A hollow reducer in a robot's elbow is driven from a motor beside it. This gear takes the motor's pinion to the reducer's hollow input sleeve. Datum: the gear's face toward the reducer, z away from it.

- Pinion: module 1.5, 24 teeth, 20°, 93 mm off the axis, covering z = −2 to 20.
- Sleeve: flange Ø112 that reaches up to z = 3, with six M5 threads on Ø94.
- A cable tube of Ø60 passes through the middle.
- Ball bearing 70 × 90 × 10 steadies the gear, from z = 26 to 36.
- Room: Ø176 round the teeth; outside Ø112 the housing wall begins at z = 29.
- Motor torque 28.6 N m at peak; gear speed about 1,430 rpm, reversing constantly, in grease.
- Backlash under 0.1 mm. Need: 200 a year.

The centre distance fixes the tooth count: 2 × 93 / 1.5 − 24 = 100. At peak the tooth force is 28.6 × 100 / 24 / 0.075 m = 1,590 N. On an 18 mm face that bends the teeth at about 130 MPa, light work for case-hardened 16MnCr5. Hardening is there for wear under constant reversing. The blank is turned, hobbed and hardened, and the flanks are ground for 0.075 mm of backlash.

A recess of Ø112, 3 mm deep, centres the gear on the sleeve. Six 5.5 mm holes have counterbores 6 mm deep, so the M5 heads stay inside the gear's width.

The bore is Ø63, which clears the cable tube by 1.5 mm all round. The hub carries the bearing on Ø70 from z = 26 to 36, against a Ø74 shoulder, and keeps a 3.5 mm wall.

The part in FreeCAD (millimetres):

```python
"""Centre gear 4."""

import math

import FreeCAD as App
import Part
from FreeCAD import Vector

BEARING_GRIP = 0.02


def polar(radius, angle, z=0):
    return Vector(radius * math.cos(math.radians(angle)), radius * math.sin(math.radians(angle)), z)


def circle_of(radius, count, z=0):
    return [polar(radius, 360 * k / count, z) for k in range(count)]


module, teeth, width = 1.5, 100, 18
bore, pilot = 63, 112
hub, start, end = 70, 26, 36
shoulder = 74
PILOT_DEEP = 3

screw = 5
screw_clear = 5.5
head = 10


def chamfered(steps, edge=0.5, bore=False):
    """Corners of a row of (diameter, from, to) steps, with every outer edge broken."""
    way, corners = -1 if bore else 1, []
    for k, (d, start, end) in enumerate(steps):
        for z, other, sign in ((start, steps[k - 1] if k else None, 1), (end, steps[k + 1] if k + 1 < len(steps) else None, -1)):
            sharp = other is None or way * (d - other[0]) > 2 * edge
            corners += [(d / 2 - way * edge, z), (d / 2, z + sign * edge)][::sign] if sharp else [(d / 2, z)]
    return corners


BACKLASH = 0.05  # times the module


def tooth_half_angle(module, teeth, radius, backlash):
    def involute(angle):
        return math.tan(angle) - angle

    pitch, pressure = module * teeth / 2, math.radians(20)
    base = pitch * math.cos(pressure)
    return (math.pi * module / 2 - backlash / 2) / (2 * pitch) + involute(pressure) - involute(math.acos(min(base / radius, 1)))


def tooth_gap(module, teeth, start_z, end_z):
    """The space between two teeth, centred on the x axis."""
    pitch = module * teeth / 2
    root, tip = pitch - 1.25 * module, pitch + 1.1 * module
    radii = [root, root + 0.3 * (tip - root), tip]
    flank = [polar(r, 180 / teeth - math.degrees(tooth_half_angle(module, teeth, r, BACKLASH * module)), start_z) for r in radii]
    other = [Vector(p.x, -p.y, p.z) for p in flank]
    outer = Vector(pitch + 2 * module, 0, start_z)
    edges = [
        Part.Arc(*flank).toShape(),
        Part.LineSegment(flank[2], outer).toShape(),
        Part.LineSegment(outer, other[2]).toShape(),
        Part.Arc(*other[::-1]).toShape(),
        Part.LineSegment(other[0], flank[0]).toShape(),
    ]
    return Part.Face(Part.Wire(edges)).extrude(Vector(0, 0, end_z - start_z))


# Turned blank
outside = chamfered([(module * (teeth + 2), 0, width), (shoulder, width, start), (hub + BEARING_GRIP, start, end)])
inside = chamfered([(pilot, 0, PILOT_DEEP), (bore, PILOT_DEEP, end)], bore=True)
corners = [Vector(r, 0, z) for r, z in outside + inside[::-1]]
profile = Part.Face(Part.makePolygon(corners + corners[:1]))
gear = profile.revolve(Vector(0, 0, 0), Vector(0, 0, 1), 360)
gear.rotate(Vector(0, 0, 0), Vector(0, 0, 1), 180 / teeth)  # puts the seam in a tooth gap

# Screw holes, with their heads sunk from the top of the wheel
screws = [Part.makeCylinder(screw_clear / 2, width + 2, spot) for spot in circle_of(47, 6, -1)]
heads = [Part.makeCylinder(head / 2, screw + 1 + 3, spot) for spot in circle_of(47, 6, width - screw - 1)]
gear = gear.cut(screws).cut(heads)

# Teeth
gap = tooth_gap(module, teeth, -1, width + 1)
gaps = [gap.rotated(Vector(0, 0, 0), Vector(0, 0, 1), (180 + 360 * k) / teeth) for k in range(teeth)]
gear = gear.cut(gaps)

result = gear
Part.show(result)
```
